Closes the lower end of an air cylinder and comes out for service; 1,000 a year, in coolant.

Zero is the housing's mounting face, which bolts to a flat plate, so nothing may stand below it. Going up, the housing offers:
- a seal bore of 33.2 mm, for a 31 x 1.2 O-ring
- an air feed that arrives from the side at 3.8
- an M33 x 0.5 thread from 6.3 to 10.5
- a seat cone at 30° to the axis, ending at the 32 mm bore at 12.6

The piston comes down to 12.6 and must stop there on the cover. A spring 24 mm outside stands in it, foot at 3, pushing with up to 147 N. Air from the feed has to reach the space under the piston at any angle of the cover. Pressure: up to 8 bar. Service spanner: two 3 mm pins, 20 apart.

Air and spring together push the cover out with 866 mm² x 0.8 + 147 = 840 N. The fine thread carries that easily; the harder task is to get air past the cover at whatever angle it stops.

So a gallery 30 mm in diameter runs round the cover from 3.4 to 6.3 mm, level with the feed, and four 2 mm holes lead from it into the cup. The O-ring sits below the gallery in a 31.3 mm groove, squeezed about 21 per cent.

I turn it from 303 stainless, which stands the coolant. Thread, seat cone, seal groove and spring seat come from one chucking, so the rim that stops the piston is square to the thread.

The spring stands in a 24.5 mm seat; above it the cup opens to 27 mm to clear the coils. The 2.8 mm floor takes blind spanner holes 2 mm deep. The outer face lies 0.2 mm inside the mounting face.

CAD program (CadQuery, mm):

```python
"""Base cover. A cup for the spring; its origin lies in the mounting face."""

import math
import cadquery as cq

BREAK = 0.2  # at the mouths of holes
LEAD = 0.3  # lead-in of fits
JAW_STROKE = 4
LOST_MOTION = 0.2  # the piston works a gripper's jaws through a wedge, and play takes this much of their travel
JAW_TRAVEL = JAW_STROKE + LOST_MOTION
SLOPE = 40  # of that wedge, from the centre line
STROKE = JAW_TRAVEL / math.tan(math.radians(SLOPE))
BORE_D, BORE_TOP = 32, 25
PISTON_H = 7.4
PISTON_Z = BORE_TOP - PISTON_H  # the piston's lower edge at the top of its stroke
PIN_D, PIN_PITCH, PIN_DEPTH = 3, 20, 2  # holes for the service spanner; the last is their depth
COVER_M = 33
COVER_THREAD_Z = 6.3
COVER_CONE = 30
COVER_Z, COVER_TOP = 0.2, PISTON_Z - STROKE  # its rim stops the piston
COVER_LAND_D, COVER_GROOVE_D, COVER_GROOVE_Z, COVER_GROOVE_W = 33.1, 31.3, 1.3, 1.5
GALLERY_D, GALLERY_Z, AIR_HOLE_D, AIR_HOLE_Z, AIR_HOLES = 30, 3.4, 2, 5.1, 4
CUP_D, CUP_Z, SPRING_SEAT_D, SPRING_Z = 27, 4, 24.5, 3


def cone_length(d):
    """Length of the cover's seat cone, from a diameter down to the bore."""
    return (d - BORE_D) / 2 / math.tan(math.radians(COVER_CONE))


groove_top = COVER_GROOVE_Z + COVER_GROOVE_W
outline = [
    (0, COVER_Z), (COVER_LAND_D - 2 * BREAK, COVER_Z), (COVER_LAND_D, COVER_Z + BREAK),
    (COVER_LAND_D, COVER_GROOVE_Z), (COVER_GROOVE_D, COVER_GROOVE_Z), (COVER_GROOVE_D, groove_top), (COVER_LAND_D, groove_top),
    (COVER_LAND_D, GALLERY_Z), (GALLERY_D, GALLERY_Z), (GALLERY_D, COVER_THREAD_Z), (COVER_M, COVER_THREAD_Z),
    (COVER_M, COVER_TOP - cone_length(COVER_M)), (BORE_D, COVER_TOP), (CUP_D + 2 * LEAD, COVER_TOP), (CUP_D, COVER_TOP - LEAD),
    (CUP_D, CUP_Z), (SPRING_SEAT_D + 2 * LEAD, CUP_Z), (SPRING_SEAT_D, CUP_Z - LEAD), (SPRING_SEAT_D, SPRING_Z), (0, SPRING_Z),
]
cover = (
    cq.Workplane("XZ")
    .polyline([(d / 2, z) for d, z in outline])
    .close()
    .revolve(360, (0, 0), (0, 1))
)

# Air holes from the gallery into the cup
air_hole = (
    cq.Workplane("YZ", origin=(SPRING_SEAT_D / 2, 0, AIR_HOLE_Z))
    .circle(AIR_HOLE_D / 2)
    .extrude((GALLERY_D - SPRING_SEAT_D) / 2)
)
for k in range(AIR_HOLES):
    cover = cover.cut(air_hole.rotate((0, 0, 0), (0, 0, 1), 360 * k / AIR_HOLES))

pin_holes = (
    cq.Workplane("XY", origin=(0, 0, COVER_Z))
    .polarArray(PIN_PITCH / 2, 0, 360, 2)
    .circle(PIN_D / 2)
    .extrude(PIN_DEPTH)
)
cover = cover.cut(pin_holes)
cover = cover.faces("<Z").edges(cq.selectors.RadiusNthSelector(0)).chamfer(BREAK)

result = cover
```
